Two sensor leads, 2.2 mm thick each, have to get from a dry carrier to a head in a wet chamber. This part protects them on the way.

All distances run forward from the carrier's front face:

- The carrier has an M10 x 1 thread, 12 mm deep.
- The head has a plain socket of 10.1 mm bore, with its mouth, chamfered 0.5 mm, at 253 and its bottom at 264. Water must not get in there.
- In between, a rubber wiper with a 10 mm bore slides to and fro over the stretch from 15 to 235 as the machine steps. It strips slurry off the outside.
- Load: the wiper's drag, a few newtons.
- Pure water and silicon slurry outside.

Yearly need: 120.

A tube 10 mm outside with a 6 mm bore passes both leads side by side, 4.4 mm, and fits the wiper directly. It is turned in 304 and passivated, since slurry dries on it.

It is 273 mm long: 10 mm of thread in the carrier and 263 in front, which stops 1 mm short of the socket's bottom. Sealant holds the thread at that depth. A 2 mm relief beside the thread lets the threading tool run out.

The front end only plugs in. A groove 1.5 wide and 8.5 in diameter, 4 mm from the tip, takes an 8 x 1 O-ring. The socket leaves 0.8 mm for its 1 mm cord, a 20% squeeze, and a 0.5 mm chamfer leads it in. Relief and groove both lie outside the wiper's stretch, which stays smooth.

The part in OpenSCAD (millimetres):

```openscad
// Lead pipe.

$fn = 96;

eps = 0.01;
Y_TRAVEL = 210;
CHUCK_Y = 250;
BLADE_Y = CHUCK_Y + Y_TRAVEL / 2;
NOSE_S = 20;
FEED_PIPE_D = 10;
FEED_BORE = 6;
FEED_THREAD = 10;
FEED_SOCKET = 11;
PIPE_HEAD_T = 24;
HANGER_YS = [652, 764];
FEED_L = HANGER_YS[0] - BLADE_Y - NOSE_S - PIPE_HEAD_T + FEED_SOCKET - 1;  // ahead of the carrier's front face, which is z = 0

function span(size, middle = 0) = [middle - size / 2, middle + size / 2];

// A profile of [diameter, z] revolved about z.
module turned(profile) {
    rotate_extrude()
        polygon([for (p = profile) [p[0] / 2, p[1]]]);
}

module sleeve(outside, inside, ends) {
    turned([[inside, ends[0]], [outside, ends[0]], [outside, ends[1]], [inside, ends[1]]]);
}

// It slides through the wiper, and plugs into the head with an O-ring.
module head_pipe(tail) {
    difference() {
        turned([
            [FEED_BORE, -tail],
            [FEED_PIPE_D - 1.4, -tail],
            [FEED_PIPE_D, 0.7 - tail],
            [FEED_PIPE_D, FEED_L - 1],
            [FEED_PIPE_D - 1, FEED_L],
            [FEED_BORE, FEED_L]
        ]);
        sleeve(FEED_PIPE_D + 2 * eps, FEED_PIPE_D - 1.5, span(1.5, FEED_L - 4));
    }
}

difference() {
    head_pipe(FEED_THREAD);
    sleeve(FEED_PIPE_D + 2 * eps, FEED_PIPE_D - 1.5, [0, 2]);  // the thread's relief
}
```
